- Front half of a toy rabbit's left paw, which waves 14° either way and glows from inside.
- Datum: the pivot, in the plane where front and back halves meet; x points outward, y rearward.
- Body shell: a spherical hole of 12.85 mm radius, and a 5 mm pin on the pivot that ends at y = -9. No finger may get into the joint.
- Stops inside the shell: faces at 70° below and 127° above the outward direction, from 13.05 mm radius. They should catch the paw 1.5° past its swing.
- Drive lever: from y = -0.9 to 2.1, 9 mm high, leaving toward the body, with holes of 4.5 mm at the pivot and 3.5 mm at x = 6.
- Slider that moves the lever: from y = -2.95 to -1.15, as near as x = -9.7, and over its stroke from 14 mm below the pivot to 7.6 mm above it.
- Back half: takes the ends of this half's pegs in holes of 4.5 and 3.5 mm, and is held by two 2 x 8 mm thread-forming screws, whose heads seat at y = 4.5.
- Lamp: 3 mm LED with a flange 3.8 x 1 mm, wired from the pivot side.
- Reach: 45 mm at most.
- Loads: 90 N pull at the hand, 0.34 N m twist on the whole paw.
- 100,000 a year.

Light has to come through, and a child will pull and twist, so this half is moulded in translucent PC with 2.3 mm walls.

Its root is half a ball of 12.5 mm radius. A ball keeps the same 0.35 mm gap at every angle, which shuts fingers out. The arm runs on to 35 mm. A 5.2 mm socket takes the shell's pin, and the post round it carries the lever.

Two pegs, 4.4 and 3.4 mm, pass through the lever's holes, so the lever can't turn in the paw and the screws don't carry its torque. Small screws enter at the pivot and in the hand, 27.5 mm out.

Two fins stand 3 mm out of the ball to meet the stops. The twist puts 0.34 N m / 14.3 mm = 24 N on one. Even if this half's 2.5 mm of fin takes it all, the root sees about 8 MPa.

A cross wall 18 mm out grips the lamp by its flange. Beyond the ball, a lip 1.5 mm high laps into the back half and hides the seam.

The part in FreeCAD (millimetres):

```python
"""Left paw front."""

import math

import FreeCAD as App
import Part
from FreeCAD import Vector

DRAFT = 0.6  # degrees, on walls, ribs and bosses
SLOPE = math.tan(math.radians(DRAFT))
PLAY = 0.2  # on the diameter of the socket for the shell's pin
LIP, LIP_HIGH = 1.15, 1.5  # lapped seams: how far under the skin the lip begins, and its height
SMALL_PILOT = 1.55
SMALL_BOSS = 4.2
PAW_DROOP = 2
BALL = 12.5
PAW_WALL = 2.3
ARM = [(3, -5.6, 5.6, -5.4, 5.8, 2, 2), (10, -5.8, 5.8, -5.4, 6.6, 2.1, 2), (16.5, -7, 7, -5.5, 9.4, 2.3, 2), (23.5, -9.2, 9.2, -5.6, 12.9, 2.5, 2.1),
       (29, -9.3, 9.3, -5.5, 13.3, 2.6, 2.1), (32.9, -7, 7, -4.9, 10, 2.5, 2.1), (34.7, -3.6, 3.6, -3.1, 5.2, 2.2, 2), (35.2, -1, 1, -1, 1.3, 2, 2)]
THROW = 3.5
LEVER = 14.5
LEVER_Y = (-0.9, 2.1)
LEVER_W = 9
LEVER_TAIL = 6
PAW_SWING = math.degrees(math.asin(THROW / LEVER))
PAW_STOP = PAW_SWING + 1.5  # a forced paw meets the shells as soon as the play of the linkage is taken up
STOP_ANGLES, FIN, FIN_R, FIN_T = (-70, 127), 16, 15.5, 2.5  # the shells' stops, counted up from the x axis; the fins on the ball: degrees wide, reach, thickness in each half
TRUNNION = 5
PAW_POST = 8.4
PAW_PEGS = (4.4, 3.4)
PAW_LAMP, PAW_SCREW, PAW_JOINT, PAW_SEAT = 18, 27.5, 3, 4.5


def sums(steps):
    """The running total of steps, from 0."""
    out = [0]
    for step in steps:
        out.append(out[-1] + step)
    return out


def last_mark(marks, s):
    """The index of the last mark that is not past s."""
    return sum(m <= s for m in marks) - 1


def laid(rows, wall=0.0, count=24):
    """Rows at even steps, on curves through the given ones, set in by wall square to the skin."""
    steps = [math.hypot(b[0] - a[0], max(abs(v - u) for u, v in zip(a[1:5], b[1:5]))) for a, b in zip(rows, rows[1:])]
    rates = [[(v - u) / h for u, v in zip(a, b)] for a, b, h in zip(rows, rows[1:], steps)]
    inner = [[(p * k + q * h) / (h + k) for p, q in zip(a, b)] for a, b, h, k in zip(rates, rates[1:], steps, steps[1:])]
    slopes = [[1.5 * p - 0.5 * q for p, q in zip(rates[0], inner[0])], *inner, [1.5 * p - 0.5 * q for p, q in zip(rates[-1], inner[-1])]]
    marks, out = sums(steps), []
    for i in range(count):
        s = i * marks[-1] / (count - 1)
        k = min(last_mark(marks, s), len(steps) - 1)
        t, h = (s - marks[k]) / steps[k], steps[k]
        ends = list(zip(rows[k], rows[k + 1], slopes[k], slopes[k + 1]))
        r = [(1 + 2 * t) * (1 - t) ** 2 * a + t * (1 - t) ** 2 * h * p + t * t * (3 - 2 * t) * b + t * t * (t - 1) * h * q for a, b, p, q in ends]
        d = [6 * t * (1 - t) * (b - a) / h + (1 - t) * (1 - 3 * t) * p + t * (3 * t - 2) * q for a, b, p, q in ends]
        rise = [way * d[j] / max(d[0], 0.02) for j, way in zip((1, 2, 3, 4), (-1, 1, -1, 1))]
        mean = sum(rise) / 4
        shift = wall * mean / math.hypot(1, mean)
        sides = [r[j] + way * (g * shift - wall * math.hypot(1, g)) for j, way, g in zip((1, 2, 3, 4), (-1, 1, -1, 1), rise)]
        out.append((r[0] + shift, *sides, *r[5:], min(math.hypot(1, mean), 3)))
    return out


def spline(points, start, end):
    """A cubic curve through points at parameters 0, 1, 2..., with start and end as its derivatives at the ends."""
    last = len(points) - 1
    factors, parts = [0.0], [start]
    for a, b in zip(points, points[2:]):
        factors.append(1 / (4 - factors[-1]))
        parts.append(((b - a) * 3 - parts[-1]) * factors[-1])
    ways = [end]
    for factor, part in zip(factors[:0:-1], parts[:0:-1]):
        ways.append(part - ways[-1] * factor)
    ways = [start, *ways[::-1]]
    poles = [points[0], points[0] + start * (1 / 3)]
    for i in range(1, last):
        poles.append((points[i] + ways[i] * (1 / 3)) * 2 - points[i + 1] + ways[i + 1] * (1 / 3))
    poles += [points[-1] - end * (1 / 3), points[-1]]
    curve = Part.BSplineCurve()
    curve.buildFromPolesMultsKnots(poles, [4] + [1] * (last - 1) + [4], [float(k) for k in range(last + 1)], False, 3)
    return curve.toShape()


def section(row, mid):
    """The outline of one row's front half, which leans in from mid by its draft, and its chord."""
    x, y0, y1, z0, z1, power, n1, steep = row
    y, half, high = (y0 + y1) / 2, (y1 - y0) / 2, z0 - mid
    lean = 1.6 * SLOPE * steep * abs(high)
    turns = [k * math.pi / 400 for k in range(401)]
    rise = [abs(math.sin(t)) ** (2 / power) if 0 < k < 400 else 0 for k, t in enumerate(turns)]
    fine = [Vector(x, y + (half - lean * r) * math.copysign(abs(math.cos(t)) ** (2 / power), math.cos(t)), mid + high * r) for t, r in zip(turns, rise)]
    run = sums((b - a).Length for a, b in zip(fine, fine[1:]))
    points = [fine[0]]
    for k in range(1, 12):
        s = run[-1] * k / 12
        i = last_mark(run, s)
        points.append(fine[i] + (fine[i + 1] - fine[i]) * ((s - run[i]) / (run[i + 1] - run[i])))
    points.append(fine[-1])
    start, end = [Vector(0, -lean, k * high).normalize() * (run[-1] / 12) for k in (1, -1)]
    return Part.Wire([spline(points, start, end), Part.makeLine(points[-1], points[0])])


# x along the arm, z to the back
ARM_PLANE = App.Placement(Vector(), App.Rotation(Vector(0, 1, 0), PAW_DROOP) * App.Rotation(Vector(1, 0, 0), -90))
ARM_X = ARM_PLANE.Rotation.multVec(Vector(1, 0, 0))


def profile(rows, wall):
    """A body's outline in its parting plane, set in by wall."""
    sides = [[ARM_PLANE.multVec(Vector(row[0], row[k], 0)) for row in laid(rows, wall, 48)] for k in (1, 2)]
    ends = [Part.makeLine(sides[0][k], sides[1][k]) for k in (0, -1)]
    curves = []
    for points in sides:
        curve = Part.BSplineCurve()
        curve.interpolate(points)
        curves.append(curve.toShape())
    return Part.Face(Part.Wire([curves[0], ends[1], curves[1], ends[0]]))


def band(face, start, end):
    """A face in a parting plane, thickened along y from start to end."""
    return face.translated(Vector(0, start, 0)).extrude(Vector(0, end - start, 0))


def arm(wall):
    """The arm's front half, set in by wall, which reaches a little past the parting."""
    loft = Part.makeLoft([section(row, 0.4 + wall / 5) for row in laid(ARM, wall, 28)], True, False, False, 8)
    loft.Placement = ARM_PLANE
    return loft


def cone(a, b, d, grow=1):
    """A round from a to b, d across at a, that widens (1) or narrows (-1) by the draft, or stays as it is (0)."""
    long = (b - a).Length
    if grow:
        return Part.makeCone(d / 2, d / 2 + grow * SLOPE * long, long, a, b - a)
    return Part.makeCylinder(d / 2, long, a, b - a)


def pin_y(x, z, y0, y1, d, grow=1):
    return cone(Vector(x, y0, z), Vector(x, y1, z), d, grow)


def slab(x, y, z):
    """A block between three pairs of limits."""
    return Part.makeBox(x[1] - x[0], y[1] - y[0], z[1] - z[0], Vector(x[0], y[0], z[0]))


def polygon(points):
    return Part.makePolygon([*points, points[0]])


def turned(points, at, axis):
    """A solid of revolution through points (radius, height)."""
    solid = Part.Face(polygon([Vector(r, 0, h) for r, h in points])).revolve(Vector(), Vector(0, 0, 1), 360)
    solid.Placement = App.Placement(at, App.Rotation(Vector(0, 0, 1), axis))
    return solid


def polar(r, degrees):
    """A place in a parting plane, about the origin."""
    return Vector(r * math.cos(math.radians(degrees)), 0, r * math.sin(math.radians(degrees)))


def ball(r):
    return Part.makeSphere(r).rotated(Vector(), Vector(0, 0, 1), 90)


def lap(rows, wall, under=LIP):
    """The front half's lip."""
    return band(profile(rows, under), -0.5, LIP_HIGH).cut(band(profile(rows, wall - 0.15), -1, LIP_HIGH + 1))


def paw_body(wall):
    return ball(BALL - wall).fuse(arm(wall)).removeSplitter()


def fin_angles():
    """From the face that meets a stop to the back of the fin: the lower one, then the upper."""
    return [(stop + way * PAW_STOP, stop + way * (PAW_STOP + FIN)) for stop, way in zip(STOP_ANGLES, (-1, 1))]


def sector(angles, inner, outer):
    return Part.Face(polygon([polar(inner, angles[0]), polar(outer, angles[0]), polar(outer, angles[1]), polar(inner, angles[1])]))


def paw_opening():
    """Inside the body the ball is open between its fins, for the lever, the slider and the lamp's wires."""
    (_, low), (_, high) = fin_angles()
    middle, near = (low + 360 + high) / 2, PAW_POST / 2 + 1
    outline = [polar(near, high), polar(20, high), polar(30, middle), polar(20, low), polar(near, low), polar(near + 0.6, middle)]
    deep = BALL + 1
    narrowed = []
    for before, corner, after in zip(outline[-1:] + outline[:-1], outline, outline[1:] + outline[:1]):
        a, b = (before - corner).normalize(), (after - corner).normalize()
        narrowed.append(corner + (a + b) * (SLOPE * deep / a.cross(b).y))
    start, end = Vector(0, 0.1, 0), Vector(0, 0.1 - deep, 0)
    return Part.makeLoft([polygon([p + start for p in outline]), polygon([p + end for p in narrowed])], True, True)


def paw_screws():
    """One on the pivot, through the lever, and one in the hand."""
    return [(0, 0), (PAW_SCREW * ARM_X.x, PAW_SCREW * ARM_X.z)]


def paw_well():
    """The socket for the shell's pin, with a lead-in."""
    r = (TRUNNION + PLAY) / 2
    return turned([(0, PAW_SEAT), (r - 0.04, PAW_SEAT), (r + 0.04, BALL - 0.9), (r + 0.9, BALL), (r + 0.95, BALL + 1), (0, BALL + 1)], Vector(), Vector(0, -1, 0))


def lamp_seat():
    return turned([(0, -3), (1.55, -3), (1.55, -0.05), (2, -0.05), (2, 1.05), (1.55, 1.05), (1.55, 4), (0, 4)], ARM_X * PAW_LAMP, ARM_X)


face, hand = LEVER_Y[0], paw_screws()[1]

# holds the lamp by its flange
x0, x1, spread = PAW_LAMP - 0.9, PAW_LAMP + 1.9, SLOPE * 15
holder = Part.makeWedge(x0 - spread, -15, -3.2 - spread, -3.2, x0, x1 + spread, 0, 3.2 + spread, 3.2, x1)
paw = holder.rotated(Vector(), Vector(0, 1, 0), PAW_DROOP)
paw = paw.fuse([
    pin_y(0, 0, face, -BALL, PAW_POST),
    pin_y(LEVER_TAIL, 0, face, -BALL, PAW_PEGS[1] + 2.6),
    pin_y(*hand, 0, -BALL, SMALL_BOSS + 0.06),
]).removeSplitter()
paw = paw.common(paw_body(0.8))
paw = paw.fuse(paw_body(0).cut(paw_body(PAW_WALL))).removeSplitter()
paw = paw.cut(slab((-150, 150), (0, 150), (-50, 250)))

fins = [sector((stop, back + math.copysign(2, back)), BALL - 1, FIN_R).extrude(Vector(0, -FIN_T, 0)) for stop, back in fin_angles()]
paw = paw.fuse(fins).removeSplitter()
paw = paw.cut([paw_opening(), slab((-20, -PAW_POST), LEVER_Y, (-LEVER_W / 2 - 0.1, LEVER_W / 2 + 0.1))])

wrist = slab((BALL + 1, 50), (-5, 5), (-30, 30))
paw = paw.fuse(lap(ARM, PAW_WALL + 0.07).common(wrist)).removeSplitter()

# pegs through the lever, into the other half
pegs = []
for x, top, d in zip((0, LEVER_TAIL), (PAW_JOINT - 0.1, PAW_JOINT + 1.4), PAW_PEGS):
    peg = pin_y(x, 0, top, face - 0.5, d, 0)
    pegs.append(peg.makeChamfer(0.3, [e for e in peg.Edges if e.CenterOfMass.y > top - 0.01]))
paw = paw.fuse([*pegs, pin_y(*hand, PAW_JOINT, 0, SMALL_BOSS)]).removeSplitter()
paw = paw.cut([pin_y(x, z, PAW_JOINT, 0.1 - PAW_SEAT if x else -PAW_SEAT, SMALL_PILOT + 0.1, -1) for x, z in paw_screws()])
paw = paw.cut(pin_y(LEVER_TAIL, 0, PAW_JOINT + 1.4, -7.5, 1.4, -1))
paw = paw.cut([paw_well(), lamp_seat()])

result = paw.removeSplitter()
Part.show(result)
```
